- Insulates a brass charging contact from a robot's steel frame and takes the docking push. 400 a year, two per robot.
- Datum: the centre of the contact's back face. The contact is 13 mm high, with M4 threads 20 mm either side of the centre.
- A third M4 thread at the centre takes the lead's ring lug from behind. The lug is 8 mm across and its bent barrel reaches 8.2 mm down.
- In one place the carrier stands on a plate 16 mm below the datum. In the other it hangs from a shelf 10 mm above it.
- Either way, two M5 frame screws stand 48 mm to each side, 10 mm behind the back face.
- The cover's inside lies 4 mm in front of the back face.
- Push: up to 200 N, where the drive tyres slip. 24 V, 10 A, indoors.

One block can serve both places if it fills the height between the two mounting faces: 16 + 10 = 26 mm. The M5 threads run right through that height, so the screws enter from below in one place and from above in the other.

Acetal insulates, saws cleanly and takes a thread. The block is cut from strip, 116 × 26 × 20 mm, then drilled and tapped, with no tooling.

With the carrier standing, 200 N acts 16 mm above its foot and tips it about the rear edge, 10 mm from the screws. Each screw then pulls 200 × 16 / 10 / 2 = 160 N.

Two 4.5 mm holes pass the contact's screws. Between them a 15 mm window, set 2 mm low to suit the barrel, lets the lug be screwed straight to the brass. No plastic is squeezed in the joint that carries the current.

The model, in OpenSCAD:

```openscad
// Contact carrier. Insulates a contact, and takes the docking push to the frame

$fn = 96;
eps = 0.01;

CLEAR_4 = 4.5;
LOWER_CONTACT_Z = 106;  // height above the floor
CONTACT_PITCH = 40;
CONTACT_CARRIER = [116, 26, 20];
CARRIER_PITCH = 96;
LUG_WINDOW = 15;
CHASSIS_T = 8;
CHASSIS_Z = 82;
CHASSIS_TOP = CHASSIS_Z + CHASSIS_T;

CARRIER_UNDER = LOWER_CONTACT_Z - CHASSIS_TOP;  // one carrier stands on the chassis, the other hangs under the shelf
LUG_WINDOW_AT = [0, -2, 0];

length = CONTACT_CARRIER[0];
h = CONTACT_CARRIER[1];
t = CONTACT_CARRIER[2];

// A through hole, down from the origin.
module bore(d, depth) {
    translate([0, 0, -depth - eps])
        cylinder(d = d, h = depth + 2 * eps);
}

difference() {
    translate([-length / 2, -CARRIER_UNDER, -t])
        cube([length, h, t]);

    for (s = [1, -1])
        translate([s * CONTACT_PITCH / 2, 0, 0])
            bore(CLEAR_4, t);

    translate(LUG_WINDOW_AT)
        bore(LUG_WINDOW, t);

    for (s = [1, -1])
        translate([s * CARRIER_PITCH / 2, -CARRIER_UNDER, -t / 2])
            rotate([90, 0, 0])
                bore(5, h);
}
```
